A depth camera looks out through the front cover of a robot's waist, and we want a neat raised frame round its three openings. It is a visible part that gets wiped daily and carries no load.

Heights z are above the floor, x is from the robot's middle, y points back. The openings in the cover are:
- centre: x = ±26, z = 1004 to 1032, corner radius 4;
- one on each side: |x| = 40 to 65, same heights, corner radius 8.

They must stay fully open. The cover is painted PC-ABS, 2.2 mm thick, with the camera close behind it. Its front is curved: at mid-width it stands at y = -125 at the frame's foot and -130 at its head, and it falls back about 12 mm by x = ±74.

One a robot, 500 a year. Our moulds must open in one line.

With the camera close behind the cover there is no good place for screws, so the frame is bonded on. Its back follows the cover's curve with a 0.1 mm gap for the adhesive, over some 34 cm² of contact.

It is 148 mm wide and 44 mm high with 16 mm corners. Its three windows are 0.5 mm larger on every side than the cover's openings, because nothing on the part locates it: if they repeated the openings exactly, a frame that sits 0.3 mm off would cover 0.3 mm of an opening's edge. The frame must be placed within that 0.5 mm, so it is bonded in a jig: a short stepped plug fits the cover's centre opening and the frame's centre window, and holds the two in line while the adhesive sets. That leaves 8.5 mm of frame above the windows and at the ends, 6.5 mm below, and 13 mm between them: enough to bond and to keep its shape out of the mould.

The frame is 1.7 mm thick and stands 1.8 mm proud. I mould it in PC-ABS like the cover, so both take the same paint and expand alike. All its edges run along y, so the mould opens straight toward the front, and the windows need no slides.

The part in FreeCAD (millimetres):

```python
"""Sensor bezel."""

import FreeCAD as App
import Part
from FreeCAD import Vector
import math

DRAFT = 1.5

# Rows from the bottom up: z, x from, x to, y of the front, y of the back, fullness (back, front), y of the parting.
TRUNK = ((906, -104, 104, -98, 128, 3.2, 0), (930, -110, 110, -111, 140, 3.2, 0), (975, -116, 116, -123, 148, (3.6, 3), 0), (1030, -119, 119, -129, 150, (4, 3), 0),
         (1120, -122, 122, -133, 152, (4, 3), 0), (1200, -133, 133, -134, 152, (3.6, 3), 0), (1265, -141, 141, -131, 147, (3.4, 3), 0),
         (1335, -141, 141, -116, 130, (3.2, 2.8), 0), (1372, -139, 139, -101, 116, (3, 2.7), 0), (1396, -132, 132, -89, 104, 2.6, 0),
         (1412, -110, 110, -77, 95, 2.4, 0), (1424, -84, 84, -68, 87, 2.3, 0), (1432, -64, 64, -63, 81, 2.3, 0))
BEZEL, SENSOR_WINDOWS = (74, 997, 1041, 16), ((-26, 26, 1004, 1032, 4), (40, 65, 1004, 1032, 8), (-65, -40, 1004, 1032, 8))


def spline(points, first, last):
    """A cubic spline through points at whole parameters, with the given derivatives at its ends."""
    n = len(points) - 1
    ratios, parts = [0], [first]
    for i in range(1, n):
        f = 1 / (4 - ratios[-1])
        parts.append(((points[i + 1] - points[i - 1]) * 3 - parts[-1]) * f)
        ratios.append(f)
    rates = [last]
    for i in reversed(range(n)):
        rates.append(parts[i] - rates[-1] * ratios[i])
    rates = rates[::-1]
    inner = [(points[i] + rates[i] * (1 / 3)) * 2 - (points[i + 1] - rates[i + 1] * (1 / 3)) for i in range(1, n)]
    poles = [points[0], points[0] + first * (1 / 3), *inner, points[-1] - last * (1 / 3), points[-1]]
    curve = Part.BSplineCurve()
    curve.buildFromPolesMultsKnots(poles, [4] + [1] * (n - 1) + [4], [float(i) for i in range(n + 1)], False, 3)
    return curve.toShape()


def section(x, y0, y1, z0, z1, n, mid, slope):
    """A full oval across the limb, whose two halves lean in from the parting by the draft."""
    y, half, edges = (y0 + y1) / 2, (y1 - y0) / 2, []
    for high, power in zip((z1 - mid, z0 - mid), n):
        lean = min(slope * abs(high), 0.6 * half)
        turns = [k * math.pi / 200 for k in range(201)]
        rise = [abs(math.sin(t)) ** (2 / power) if 0 < k < 200 else 0 for k, t in enumerate(turns)]
        fine = [(y + (half - lean * r) * math.copysign(abs(math.cos(t)) ** (2 / power), math.cos(t)), mid + high * r) for t, r in zip(turns, rise)]
        run = [0]
        for a, b in zip(fine, fine[1:]):
            run.append(run[-1] + math.dist(a, b))
        between, i = [], 0
        for k in range(1, 12):
            s = run[-1] * k / 12
            while run[i + 1] <= s:
                i += 1
            between.append([a + (b - a) * (s - run[i]) / (run[i + 1] - run[i]) for a, b in zip(fine[i], fine[i + 1])])
        ways = [Vector(-lean, way * high, 0).normalize() * (run[-1] / 12) for way in (1, -1)]
        edges.append(spline([Vector(p[0], p[1], x) for p in (fine[0], *between, fine[-1])], *ways))
    return Part.Wire(edges)


def even(rows):
    """Rows at even steps, on curves that pass through the given ones and never overshoot them."""
    flat = [(*r[:5], *(r[5] if isinstance(r[5], tuple) else (r[5], r[5])), r[6]) for r in rows]
    steps = [math.hypot(b[0] - a[0], max(abs(v - u) for u, v in zip(a[1:5], b[1:5]))) for a, b in zip(flat, flat[1:])]
    rates = [[(v - u) / h for u, v in zip(a, b)] for a, b, h in zip(flat, flat[1:], steps)]
    slopes = [rates[0], *([2 * p * q / (p + q) if p * q > 0 else 0 for p, q in zip(a, b)] for a, b in zip(rates, rates[1:])), rates[-1]]
    out, count = [], min(max(round(sum(steps) / 18), 12, len(rows) + 4), 32)
    for i in range(count):
        s, k = i * sum(steps) / (count - 1), 0
        while k < len(steps) - 1 and s > steps[k]:
            s, k = s - steps[k], k + 1
        t, h = s / steps[k], steps[k]
        r = [(1 + 2 * t) * (1 - t) ** 2 * a + t * (1 - t) ** 2 * h * p + t * t * (3 - 2 * t) * b + t * t * (t - 1) * h * q
             for a, b, p, q in zip(flat[k], flat[k + 1], slopes[k], slopes[k + 1])]
        out.append((*r[:5], (r[5], r[6]), r[7]))
    return out


def neighbours(rows):
    return [(rows[max(k - 1, 0)], rows[min(k + 1, len(rows) - 1)]) for k in range(len(rows))]


def laid(skin, wall):
    """The skin's rows, moved inward by a wall and run on by 1 mm at both ends."""
    rows = [(r[0], *(r[i] + wall * math.hypot(1, (b[i] - a[i]) / (b[0] - a[0])) * (1 if i % 2 else -1) for i in range(1, 5)), *r[5:])
            for r, (a, b) in zip(skin, neighbours(skin))]
    rows[0] = (rows[0][0] - 1, *rows[0][1:])
    rows[-1] = (rows[-1][0] + 1, *rows[-1][1:])
    return even(rows)


def body(skin, wall):
    """The solid inside a skin that is moved inward by a wall."""
    rows = laid(skin, wall)
    steep = [min(math.hypot(1, max(abs(b[1] - a[1]), abs(b[2] - a[2])) / (b[0] - a[0])), 4) for a, b in neighbours(rows)]
    wires = [section(*r, math.tan(math.radians(DRAFT)) * s) for r, s in zip(rows, steep)]
    return Part.makeLoft(wires, True, False, False, 8)


def prism(a, b, x0, x1, z0, z1, r):
    """The solid of a rounded rectangle from y = a to y = b."""
    box = Part.makeBox(x1 - x0, b - a, z1 - z0, Vector(x0, a, z0))
    return box.makeFillet(r, [e for e in box.Edges if e.BoundBox.YLength > 1])


def through(x0, x1, z0, z1, r, by=0.0):
    """What lies within an outline, right through the robot."""
    return prism(-250, 250, x0 - by, x1 + by, z0 - by, z1 + by, r + by)


def bezel_shell():
    """A panel that is bonded onto the skin."""
    half_width, z0, z1, r = BEZEL
    outer, room = body(TRUNK, -1.8), body(TRUNK, -0.1)
    keep = prism(-250, 0, -half_width, half_width, z0, z1, r)
    bezel = outer.common(keep).cut(room)
    for w in SENSOR_WINDOWS:
        bezel = bezel.cut(through(*w, 0.5))  # larger all round than the cover's openings, for errors in bonding
    return bezel


result = max(bezel_shell().Solids, key=lambda s: s.Volume)
Part.show(result)
```
